Each end of a motor's stator core needs a piece that keeps the coils off the iron and shapes their end turns. The core has a 39.4 mm bore and twelve teeth 5.4 mm wide, with slot floors 32.4 mm from the axis and slot mouths of 3.2 mm. It offers 2.5 mm holes at 34.8 mm radius, at 0°, 150° and 210°, on tooth centre lines. A 2.5 mm needle winds 1.5 mm wire round each tooth between 22 and 31.6 mm radius; the end turns stand up to 8.8 mm above the core. Above them a 1.6 mm connection board, 67.6 mm across, must be carried and clocked at 15°, 135° and 225°. Rotor plates 38.8 mm across turn inside. The housing leaves 73.6 mm round the part's foot, and a shield leaves 69 mm from 7 mm up. The winding runs hot. Two per motor make 20,000 a year.

Saddles, cheeks, rim and posts all rise from one side of a plate, so a simple two-plate mould makes them together. Glass-filled PA6 is stiff enough for the pull of 1.5 mm wire, and the grade is flame-retardant.

The 1.5 mm plate repeats the core's slots. A rounded saddle over each tooth gives the wire a smooth bend instead of the core's sharp edge; it is hollow underneath to even the walls. Cheeks 1.5 mm thick and 7 mm high keep the end turns out of the bore. They start at 20.2 mm radius, 0.8 mm clear of the rotor plates, and leave the needle its way between them.

The rim stands 11 mm high, so the board lies 2.2 mm above the tallest turn. Its 68 mm outside fits within the shield. Three posts, 4 mm wide and unevenly spaced, let the board on in only one position. Pegs of 2.25 mm locate the part on the core.

The model, in build123d:

```python
"""End insulator."""

from math import cos, radians, sin, tan
from build123d import *

CORE_DRAFT = 2
SLOTS = 12
STATOR_BORE = 39.4
TOOTH_W, TOOTH_START, TIP_H, SLOT_MOUTH, SLOT_FLOOR, SLOT_R = 5.4, 21.3, 1, 3.2, 32.4, 1.25
PEG_OUT = 34.8
PEG_D = 2.25
PEG_L = 3
PEG_ANGLES = (0, 150, 210)
INSULATOR_T, INSULATOR_D, INSULATOR_H, RIM_BORE, RIM_D = 1.5, 72.8, 11, 65.2, 68
POST_W = 4
POST_H = 4.5
POST_ANGLES = (15, 135, 225)
SADDLE_RISE, CHEEK_START, CHEEK_T, CHEEK_W, CHEEK_H = 0.85, 20.2, 1.5, 7.4, 7
FROM_TOP = (Align.CENTER, Align.CENTER, Align.MAX)


def polar(radius, angle):
    return radius * cos(radians(angle)), radius * sin(radians(angle))


def turned(point, angle):
    (x, y), c, s = point, cos(radians(angle)), sin(radians(angle))
    return x * c - y * s, x * s + y * c


def lean(depth, angle=CORE_DRAFT):
    return depth * tan(radians(angle))


TOOTH_ANGLES = [k * 360 / SLOTS for k in range(SLOTS)]
HALF_SLOT = 180 / SLOTS
PEGS = [polar(PEG_OUT, a) for a in PEG_ANGLES]


def shape(points, plane=Plane.XY):
    """A face through points; a third number rounds that corner."""
    with BuildSketch(plane) as s:
        Polygon(*[p[:2] for p in points], align=None)
        for p in points:
            if len(p) > 2:
                fillet(s.vertices().sort_by_distance(p[:2])[0], p[2])
    face = s.sketch.face()
    return face if face.normal_at().dot(plane.z_dir) > 0 else -face


def section(points):
    """A half section through (radius, z) points, to be revolved about Z."""
    return shape(points, Plane.XZ)


def at_z(z):
    return Plane.XY.offset(z)


def slot_side(along, off=0.0):
    """A point on a tooth's flank, seen from the slot whose middle is the X axis."""
    return turned((along, -TOOTH_W / 2 - off), HALF_SLOT)


def slot_corner(off=0.0):
    along = (SLOT_FLOOR - off - (TOOTH_W / 2 + off) * sin(radians(HALF_SLOT))) / cos(radians(HALF_SLOT))
    return slot_side(along, off)


def slot_points():
    """One slot, open into the bore."""
    bore = STATOR_BORE / 2
    half = [(bore - 1.5, SLOT_MOUTH / 2), (bore + TIP_H, SLOT_MOUTH / 2), slot_side(TOOTH_START), (*slot_corner(), SLOT_R)]
    return [(p[0], -p[1], *p[2:]) for p in half] + half[::-1]


slim, w = lean(INSULATOR_H, 0.75), TOOTH_W / 2 - 0.02
saddle = [(-w, 0), (w, 0), (w, SADDLE_RISE + w, w - 0.1), (-w, SADDLE_RISE + w, w - 0.1)]
with BuildPart() as p:
    with BuildSketch():
        Circle(INSULATOR_D / 2)
        Circle(CHEEK_START, mode=Mode.SUBTRACT)
        with PolarLocations(0, SLOTS, start_angle=HALF_SLOT):
            add(shape(slot_points()), mode=Mode.SUBTRACT)
    extrude(amount=INSULATOR_T)
    revolve(section([(RIM_BORE / 2, INSULATOR_T), (RIM_D / 2, INSULATOR_T), (RIM_D / 2 - slim, INSULATOR_H), (RIM_BORE / 2 + slim, INSULATOR_H)]))
    for a in POST_ANGLES:
        with BuildSketch(at_z(INSULATOR_H).rotated((0, 0, a))):
            Circle(RIM_D / 2 - slim)
            Circle(RIM_BORE / 2 + slim, mode=Mode.SUBTRACT)
            Rectangle(RIM_D, POST_W, align=(Align.MIN, Align.CENTER), mode=Mode.INTERSECT)
        extrude(amount=POST_H, taper=0.75)
    for a in TOOTH_ANGLES:  # a round saddle for the end turns, and a cheek that keeps them out of the bore
        extrude(shape(saddle, Plane.YZ.rotated((0, 0, a)).offset(CHEEK_START + 1)), amount=RIM_BORE / 2 - CHEEK_START - 0.5)
    with BuildSketch():
        with PolarLocations(CHEEK_START + CHEEK_T / 2, SLOTS):
            Rectangle(CHEEK_T, CHEEK_W)
    extrude(amount=CHEEK_H, taper=1)
    with BuildSketch():  # the saddles are hollow
        with PolarLocations((CHEEK_START + RIM_BORE / 2) / 2 + 0.5, SLOTS):
            RectangleRounded(9, 2.6, 0.8)
    extrude(amount=2, taper=5, mode=Mode.SUBTRACT)
    with Locations(*PEGS):
        Cone(PEG_D / 2 - 0.1, PEG_D / 2, PEG_L, align=FROM_TOP)

result = p.part
```
